The pointer of an ammeter needs a return spring that gives 13 µN·m at 90 degrees, in proportion to the angle. Its inner end is soldered to a brass collet 2.4 mm across, on the spindle. Its outer end is soldered to a tab on the zero lever: a flat face 2.85 mm from the axis, parallel to the x direction, from x = 5.0 to 6.2.

Taking the back of the bearing bridge as datum, the spring lies between 2.4 and 3.0 mm behind it. A pointer crank circles at a radius of 3.7 on the side away from the tab. Seen from the bridge, the pointer rises clockwise. Moving the lever shifts the zero by up to 7 degrees upward and 10.5 downward. An AC coil works close by. The coils must never touch, as that would jump the reading. 50,000 a year, indoors from -10 to 55 °C.

Phosphor bronze is springy, non-magnetic and easy to solder. I use flat wire, 0.4 mm high and 0.05 mm thick, coiled flat and heat set.

Four turns run from the collet out to the tab's radius, and with the straight end they give about 56 mm of free length. The torque at 90 degrees is then 110,000 × (0.4 × 0.05³ / 12) × 1.57 / 56 = 0.013 N·mm, as asked. The bending stress is only 0.013 × 0.025 / 4.17e-6 = 78 MPa, so the zero should not drift.

Each half turn grows by 0.2 mm in radius, which leaves 0.35 mm between neighbouring coils. The spring winds tighter as the pointer rises, and that gap keeps the coils apart.

The inner end follows the collet for 30 degrees, to give the solder a length to hold. The outer end runs off straight along the tab. All the coils stay within a radius of 2.85 mm, inside the crank's path.

CAD program (CadQuery, mm):

```python
"""Hairspring.

The spindle's axis is x = y = 0, and the lever's tab lies on the -y side.
z = 0 is the spring's rear edge, 2.9 mm behind the back of the bridge; z points toward the bridge.
"""

import math
import cadquery as cq

ANCHOR_X = 5.6
ANCHOR_W = 1.2
COLLET_D = 2.4
SPRING_W, SPRING_T, SPRING_R, HALF_TURNS, SOLDER_ARC = 0.4, 0.05, 2.85, 8, 30  # 0.013 N mm at full scale


def spring_radii():
    """Where the hairspring crosses the y axis, from the collet outward."""
    first, last = (COLLET_D + SPRING_T) / 2, SPRING_R - SPRING_T / 2
    return [first + (last - first) * n / HALF_TURNS for n in range(HALF_TURNS + 1)]


def spiral_points(offset):
    """Start, then middle and end of each arc, on one side of the strip."""
    radii = spring_radii()
    arc_r = (radii[0] + radii[1]) / 2 + offset
    arc_y = (radii[1] - radii[0]) / 2
    a = math.radians(SOLDER_ARC)
    points = [(-arc_r * math.sin(a), arc_y - arc_r * math.cos(a))]  # soldered to the front collet
    for n, (r0, r1) in enumerate(zip(radii, radii[1:])):
        side = (-1) ** n
        points.append((side * ((r0 + r1) / 2 + offset), side * (r1 - r0) / 2))
        points.append((0, side * (r1 + offset)))
    return points


outer = spiral_points(SPRING_T / 2)
inner = spiral_points(-SPRING_T / 2)[::-1]
end_x = ANCHOR_X + ANCHOR_W / 2

spring = cq.Workplane("XY").moveTo(*outer[0])
for middle, end in zip(outer[1::2], outer[2::2]):
    spring = spring.threePointArc(middle, end)
# soldered to the zero lever's anchor
spring = spring.lineTo(end_x, outer[-1][1]).lineTo(end_x, inner[0][1]).lineTo(*inner[0])
for middle, end in zip(inner[1::2], inner[2::2]):
    spring = spring.threePointArc(middle, end)

result = spring.close().extrude(SPRING_W)
```
